- Main legs and axles of a 29 g aeroplane.
- Datum: centre of the closed upper end of a slot in the belly; x aft, y sideways, z up.
- Slot: 0.78 wide along x and 10.74 along y at its closed end, widening by 0.6° a side to 0.92 and 10.88 at its mouth, open downward at z -6.6. The part must stay in it in flight and on landing, and come out by hand.
- Wheels turn directly on the part, at x 10.3, z -48.3, on a 1.0 mm bore from y 33.2 to 38.8 each side. Tyre centres are at y 35.2.
- A cap with a 0.85 mm blind hole, 1.7 deep, is glued on each end and starts at y 39.
- Worst landing: 1.6 N up at one wheel, with no lasting bend.
- Wet grass; 50,000 a year.

One bent wire can be leg, spring, axle and fastening at once. The bores and caps ask for 0.8 mm, so I check that size against the landing.

The wheel stands 30.2 mm out and 10.3 mm aft of the leg's root, a lever of 32 mm. The stress is 1.6 x 32 / 0.050 = 1,020 MPa. Mild wire would stay bent. Hard-drawn stainless spring steel 301 recovers, and it doesn't rust on wet grass.

The middle is a narrow U with legs 10 mm apart in the slot, so 10.8 mm over the wire. With parallel legs that is only 0.06 mm more than the slot's closed end, and the wire is only 0.02 mm thicker than the slot there. Below z -2.9 such legs stand free, and the bends alone vary by more than 0.06 mm. So a wire bent with parallel legs can drop out in flight.

Each leg of the U is therefore bent 3° further open, to 93° from the crown. At the slot's mouth, 6.2 mm below the crown's centre line, that is 0.32 mm, less 0.04 mm of play. The U gives way by 1 mm for 14 N, so each leg presses with 0.28 x 14 = 4 N. With a friction of 0.25 the wire then holds against a pull of about 2 N, and still comes out by hand.

The model shows the wire before it is pushed in. Each half is turned as a whole about its end of the crown, so the tyre centres stand 2.5 mm further out and 1.6 mm higher than in the brief. Pressing a leg in by 0.28 mm at the slot's mouth turns it back by 3°, and the axles then lie level in their places.

From the slot each leg runs straight to its axle. All bends have a radius of 1.7 mm, so one bending tool serves. With the wire in its slot, the lower bend ends at y 32.9, just inboard of the wheel's bore, and the axle ends at y 40.7, at the bottom of the cap's hole.

CAD program (CadQuery, mm):

```python
"""Undercarriage wire. The brief's datum lies at x 44.5, y 0, z -13 here; the axes point the same way."""

import cadquery as cq

WIRE_D = 0.8
WIRE_BEND = 1.7
LEG_SPRING = 3  # each leg of the U stands open by so many degrees until it is pushed in
AXLE_X, AXLE_Z, KNEE_Y, AXLE_END = 54.8, -61.3, 32, 40.7
LEG_X, LEG_Y, LEG_Z, LEG_TOP = 44.5, 5, -21.6, -13.4


def gear_path():
    half = [(AXLE_X, AXLE_END, AXLE_Z), (AXLE_X, KNEE_Y, AXLE_Z), (LEG_X, LEG_Y, LEG_Z), (LEG_X, LEG_Y, LEG_TOP)]
    # Those are the places in the slot; the free wire has each half turned outward about its end of the crown
    spread = (
        cq.Location((0, LEG_Y, LEG_TOP))
        * cq.Location((0, 0, 0), (1, 0, 0), LEG_SPRING)
        * cq.Location((0, -LEG_Y, -LEG_TOP))
    )
    half = [(spread * cq.Location(point)).toTuple()[0] for point in half]
    return [(x, -y, z) for x, y, z in half] + half[::-1]


points = gear_path()
d = WIRE_D
bend = WIRE_BEND

path = cq.Wire.makePolygon([cq.Vector(*point) for point in points]).fillet(bend)
start = cq.Plane(origin=points[0], normal=cq.Vector(*points[1]) - cq.Vector(*points[0]))
rod = cq.Workplane(start).circle(d / 2).sweep(path)

result = rod
```
